This plate closes the top of a robot vehicle's cabinet and carries the hood with two tray bays. Positions are from its centre, x lengthwise.

- Below: 1.5 mm skins, 1,290 × 560 mm outside with 45 mm corners, and a tube frame. Eight M6 screws come up from the frame at x = ±80 and ±578, y = ±263.5, and reach 10 mm in.
- Through the middle: a column with a 230 mm square head, already standing when the plate is lowered, and the leads of the hood.
- Above: eight M5 studs at x = ±193.5 and ±560.5, y = −200 and 120, reach 7 mm in. They carry 200 N for each bay.
- Two drip trays, 470 × 552 mm, lie on top at x = ±377. Coolant runs out of their ends and must go down outside the skins.
- 100 a year.

Threads and a water edge decide this plate. I take 15 mm of 6061, routed from sheet: it takes the M6 and M5 screws directly, and doesn't rust where coolant runs.

The outline is that of the skins, 1,290 × 560 mm with 45 mm corners. A rebate all round, 6 mm wide, leaves a ledge 2 mm thick at the bottom. The ledge roofs the skins' upper edges. The raised part is 548 mm wide, so the drip trays overhang it by 2 mm on each side, and their coolant falls on the ledge and runs off outside.

The middle window is 260 × 380 mm. It passes the column's head with 15 mm on each side lengthwise, and is longer toward the back, which leaves room for leads. A window of 310 × 460 mm under each bay saves weight. Between the windows, strips 92 mm wide remain for the inner studs.

The part in FreeCAD (millimetres):

```python
"""Waist plate. Its edge is the groove under the hood's wall. The groove's floor is a ledge that roofs the skins all round, on a bead of sealant, and sheds
what leaves the drip trays."""

import FreeCAD as App
import Part
from FreeCAD import Vector

LENGTH, WIDTH, CORNER = 1290, 560, 45
SKIN = 1.5
PLATE_T, GROOVE, LEDGE_T = 15, 6, 2
BAY_X = (148, 606)
BAY_MID, BAY_W = sum(BAY_X) / 2, BAY_X[1] - BAY_X[0]
RUNNER_SCREW_Y = (-200, 120)
TUBE = 30
FRAME_Y = WIDTH / 2 - SKIN - TUBE / 2
FRAME_SCREW_X = (-578, -80, 80, 578)
FRAME_SCREWS = [(x, side * FRAME_Y) for x in FRAME_SCREW_X for side in (-1, 1)]
COLUMN_FLANGE = (230, 10)
RUNNER_W = 90
STRAP_X = [side * (BAY_MID + k * (BAY_W - RUNNER_W - 1) / 2) for side in (-1, 1) for k in (-1, 1)]
PAN_POSTS = [(x, y) for x in STRAP_X for y in RUNNER_SCREW_Y]


def rounded_box(length, width, height, radius, x=0, y=0, z=0):
    """Box centred on (x, y), standing on z, with rounded upright edges."""
    box = Part.makeBox(length, width, height, Vector(x - length / 2, y - width / 2, z))
    upright = [e for e in box.Edges if abs(e.Vertexes[0].Z - e.Vertexes[-1].Z) > height / 2]
    return box.makeFillet(radius, upright)


ledge = rounded_box(LENGTH, WIDTH, LEDGE_T, CORNER)
raised = rounded_box(LENGTH - 2 * GROOVE, WIDTH - 2 * GROOVE, PLATE_T - LEDGE_T, CORNER - GROOVE, z=LEDGE_T)
plate = ledge.fuse(raised).removeSplitter()

# windows and holes
cuts = [rounded_box(COLUMN_FLANGE[0] + 30, 380, PLATE_T + 2, 20, y=40, z=-1)]
for x in (BAY_MID, -BAY_MID):
    cuts.append(rounded_box(310, 460, PLATE_T + 2, 20, x=x, z=-1))
for d, places in ((6, FRAME_SCREWS), (5, PAN_POSTS)):
    for x, y in places:
        cuts.append(Part.makeCylinder(d / 2, PLATE_T + 2, Vector(x, y, -1)))

result = plate.cut(cuts).removeSplitter()
Part.show(result)
```
